Design the post that carries the weight plates on the sliding carriage of a lat pulldown. Distances count outward from the steel face to which it is welded.

- Plates: 490 N in all, bores from 26 mm, up to 450 mm across. They must not creep off when the carriage lands hard.
- A stop disc, 3 mm thick and bored 25.4 mm, is welded on square to the post. Its far face is 94 mm out.
- A sleeve for plates with larger bores slips over the post up to the disc. It is closed at the tip and 212 mm deep inside.
- A lug for the lifting cable, with a 25 mm round cut-out, is welded on at 16 to 20 mm. The cable rises 14 mm out, and no plate may touch it.
- The open end gets a plug with a 4 mm head.
- Yearly need: 20,000.

The smallest bore leaves room for a 25 mm post. I take mild steel tube with a 3 mm wall. With all 490 N at its tip, 291 mm out, the root sees 143 N·m, and over 1,022 mm³ that is 140 MPa against a yield of 235.

The post leaves the face square, which gives the cable lug a straight seat, and after 45 mm it turns up by 15°. On that slope the plates lean back against the disc with 490 x sin 15° = 127 N. A steeper slope would hold them better, but the top of a 450 mm plate already leans 58 mm towards the cable and passes it by about 20 mm.

The sloping length is 255 mm. Beyond the disc that leaves 204 mm, or 208 with the plug, so the closed sleeve still seats on the disc. One bend of 50 mm radius, twice the diameter, can be drawn without creasing. The post is powder coated with the carriage.

The part in FreeCAD (millimetres):

```python
"""Carriage post."""

import FreeCAD as App
import Part
from FreeCAD import Vector
from math import cos, radians, sin, tan

BAR = 25
POST_TUBE = (BAR, 3)
CARRIAGE_POST, POST_BEND, POST_SLOPE_L = (45, 15), 50, 255  # straight length and rise


def bore(stock):
    return stock[0] - 2 * stock[-1]


def post_path(run, rise):
    c, s = cos(radians(rise)), sin(radians(rise))
    half = radians(rise / 2)
    setback = POST_BEND * tan(half)  # from the corner to the ends of the bend
    start = Vector(0, 0, 0)
    bend_start = Vector(run - setback, 0, 0)
    bend_mid = bend_start + Vector(POST_BEND * sin(half), 0, POST_BEND * (1 - cos(half)))
    bend_end = Vector(run + setback * c, 0, setback * s)
    end = Vector(run + POST_SLOPE_L * c, 0, POST_SLOPE_L * s)
    return Part.Wire([
        Part.LineSegment(start, bend_start).toShape(),
        Part.Arc(bend_start, bend_mid, bend_end).toShape(),
        Part.LineSegment(bend_end, end).toShape(),
    ])


def sweep_circle(diameter, path):
    profile = Part.Wire(Part.makeCircle(diameter / 2, Vector(0, 0, 0), Vector(1, 0, 0)))
    return path.makePipeShell([profile], True, False)


stock = POST_TUBE
path = post_path(*CARRIAGE_POST)

result = sweep_circle(stock[0], path).cut(sweep_circle(bore(stock), path))
Part.show(result)
```
